Design the output carrier of a small planetary gearhead: it holds three planets and drives the customer's shaft end. Heights run from the back of the rear bearing toward the output.

- Rear bearing: bore 35, from 0 to 7 mm. Front bearing: bore 20, from 24 to 36 mm.
- Seal: for a 17 mm shaft, from 37 to 42 mm.
- Shaft end: 16 mm diameter from 44 to 71 mm, DIN 6885 keyway 5 wide, M5 end thread.
- Planets: 17.4 mm across, 10 mm wide, from 8.5 to 18.5 mm, on a 27 mm circle, with 0.5 mm for a washer at each side. Their pins are 5.6 x 21.5 mm.
- The sun enters from behind on a 16 mm nose that reaches 7.5 mm. Its teeth, 12 mm across, go on to 19.5 mm.
- The ring gear's tooth tips lie at 42.2 mm diameter.

Torque is 27 N m, and 81 at an emergency stop; 1,200 N acts radially at 57 mm. Yearly need: 6,000.

Cage and shaft are one piece, so no joint has to pass 81 N m. I forge 42CrMo4, since a 38 mm cage sits on a 16 mm shaft, then turn it, mill the windows and grind the journals.

The cage clears the ring teeth by 2.1 mm and has three windows, 11 mm long and 20 wide, for the planets. The 17 mm rear opening clears the sun's nose by 0.5 mm.

Pin holes are reamed 0.015 mm tight from the back, down to a 1 mm floor with a 3 mm vent. Two lugs are staked over each pin. Only 1.2 mm of metal is left between hole and rear journal, so the pins swell it and its bearing needs C3 clearance.

The radial load acts 27 mm ahead of the front bearing's middle. Behind the journal only a 4 mm floor is left, so its 0.5 mm fillet sees an estimated 185 MPa, still to be tested. At a stop the 13 mm core under the keyway sees 188 MPa.

The model, in FreeCAD:

```python
"""Carrier AB, shared by gearheads A and B of a family of six, A to F.

+Z points to the output. z = 0 is A's mounting face, 35 mm ahead of the back of the rear bearing.
"""

import math
import FreeCAD as App
import Part
from FreeCAD import Vector

EDGE, LEAD = 0.3, 0.5  # broken edge, lead-in chamfer
FILLET = 0.5  # at the root of an output shaft
JOURNAL = 0.01
PIN_PRESS = 0.015
GAP = 0.5
PITCH = {3: 0.5, 4: 0.7, 5: 0.8, 6: 1, 8: 1.25}
# a planet pin ends so far inside the cage, and two lugs are staked over it
STAKE_SUNK, STAKE_THICK, STAKE_WIDTH, STAKE_REACH = 1, 0.5, 2, 0.8
REAMER_SHORT = 0.5
SUN, PLANET, PLANETS = 18, 27, 3
REAR_WALL = 8

# the kit of A
module, face, pin, pin_length, vent = 0.6, 10, 5.6, 21.5, 3
cage, opening = 38, 17
window, window_radius, window_floor = 20, 2.5, 4
orbit = module * (SUN + PLANET) / 2
window_top = REAR_WALL + face + 2 * GAP  # from the back of the carrier's rear bearing

shaft_d, key, key_depth, key_short, thread, thread_depth = 16, 5, 3, 3, 5, 12.5  # keyways to DIN 6885
tip, shoulder, seat, datum = 36, 8, 1, -35
seal_bore = 17
front_bore, front_width = 20, 12  # 6004
rear_bore, rear_width = 35, 7  # 6807
shaft_root = seat - front_width  # where the front journal rises from the cage

ORIGIN, FORWARD = Vector(0, 0, 0), Vector(0, 0, 1)


def outline(outside, inside):
    """Half section (r, z) from corners (diameter, z[, chamfer]) listed front to back. Square outer corners are broken."""
    corners = [(c[0] / 2, c[1], c[2] if len(c) > 2 else EDGE) for c in [*outside, *reversed(inside)]]
    points = []
    for before, (r, z, size), after in zip(corners[-1:] + corners, corners, corners[1:] + corners[:1]):
        a, b = (Vector(p[0] - r, p[1] - z, 0).normalize() for p in (before, after))
        if r and size and a.cross(b).z > 0.999:
            points += [(r + way.x * size, z + way.y * size) for way in (a, b)]
        else:
            points.append((r, z))
    return points


def turned(points):
    """Solid of revolution about Z from a half section (r, z)."""
    corners = [Vector(r, 0, z) for r, z in points]
    return Part.Face(Part.makePolygon(corners + corners[:1])).revolve(ORIGIN, FORWARD, 360)


def round_the_axis(shape):
    """One copy for each planet."""
    return [shape.rotated(ORIGIN, FORWARD, 360 * k / PLANETS) for k in range(PLANETS)]


def carrier_section():
    journal, back, boss = front_bore + JOURNAL, rear_bore + JOURNAL, front_bore + 3.5
    outside = [(shaft_d, tip, LEAD), (shaft_d, shoulder + 1), (seal_bore, shoulder), (seal_bore, seat + 2), (journal, seat + GAP),
               (journal, shaft_root), (boss, shaft_root, 0), (boss, shaft_root - GAP),
               (cage, shaft_root - GAP), (cage, datum + rear_width), (back, datum + rear_width), (back, datum, LEAD)]
    floor = datum + window_top + 1
    inside = [(0, tip), (0, floor), (opening - 2 * LEAD, floor), (opening, floor - LEAD), (opening, datum)]
    return outline(outside, inside)


body = turned(carrier_section())
root_edges = [e for e in body.Edges if isinstance(e.Curve, Part.Circle)
              and abs(e.Curve.Center.z - shaft_root) < 1e-6 and abs(e.Curve.Radius - (front_bore + JOURNAL) / 2) < 1e-6]
body = body.makeFillet(FILLET, root_edges)

# windows
opening_tool = Part.makeBox(cage / 2, window, window_top - REAR_WALL, Vector(window_floor, -window / 2, datum + REAR_WALL))
opening_tool = opening_tool.makeFillet(window_radius, [e for e in opening_tool.Edges if e.BoundBox.XLength > 1])
for tool in round_the_axis(opening_tool):
    body = body.cut(tool)

# planet pins: a pin is pressed in from the back until it stands on the floor
pin_d, pin_mouth = pin - PIN_PRESS, pin + 0.4
pin_depth = STAKE_SUNK + pin_length
r, drill = pin_d / 2, round(pin_d - 0.15, 1)
at = Vector(orbit, 0, datum)
pin_hole = turned([(0, 0), (pin_mouth / 2, 0), (r, pin_mouth / 2 - r), (r, pin_depth - REAMER_SHORT),
                   (drill / 2, pin_depth - REAMER_SHORT), (drill / 2, pin_depth), (0, pin_depth)]).translated(at)
for tool in round_the_axis(pin_hole):
    body = body.cut(tool)

# vents through the floors: they let out air and grease, and take a drift
vent_start = datum + pin_depth
vent_hole = Part.makeCylinder(vent / 2, shaft_root - vent_start, Vector(orbit, 0, vent_start))
for tool in round_the_axis(vent_hole):
    body = body.cut(tool)

# end thread
thread_mouth = thread + 1.5
tap_drill = round(thread - PITCH[thread] + 0.01, 1)
deep = thread_depth + 2 * PITCH[thread]
end_thread = turned([(0, tip), (thread_mouth / 2, tip), (thread / 2, tip - (thread_mouth - thread) / 2),
                     (thread / 2, tip - thread_depth), (tap_drill / 2, tip - thread_depth), (tap_drill / 2, tip - deep),
                     (0, tip - deep - tap_drill / 2 * math.tan(math.radians(20)))])
body = body.cut(end_thread)

# keyway, open at the tip
x, half, low, high = shaft_d / 2, key / 2, shoulder + key_short + key / 2, tip + key
sides = Part.makePolygon([Vector(x, -half, low), Vector(x, -half, high), Vector(x, half, high), Vector(x, half, low)])
end = Part.Arc(Vector(x, half, low), Vector(x, 0, low - half), Vector(x, -half, low)).toShape()
keyway = Part.Face(Part.Wire(sides.Edges + [end])).extrude(Vector(-key_depth, 0, 0))
body = body.cut(keyway)

# a punch shears two lugs from the rim of each hole down onto the pin
dent = pin_depth - pin_length - STAKE_THICK
dents = Part.makeCylinder(r + STAKE_REACH * STAKE_THICK / dent, dent, at).common(
    Part.makeBox(STAKE_WIDTH, 2 * pin_d, dent, at - Vector(STAKE_WIDTH / 2, pin_d, 0)))
for tool in round_the_axis(dents):
    body = body.cut(tool)
lug_at = at + Vector(0, 0, dent)
lugs = Part.makeBox(STAKE_WIDTH, pin_mouth, STAKE_THICK, lug_at - Vector(STAKE_WIDTH / 2, pin_mouth / 2, 0)).cut(
    Part.makeCylinder(r - STAKE_REACH, STAKE_THICK, lug_at))
body = body.multiFuse([lug for pair in round_the_axis(lugs) for lug in pair.Solids])

result = body.removeSplitter()
Part.show(result)
```
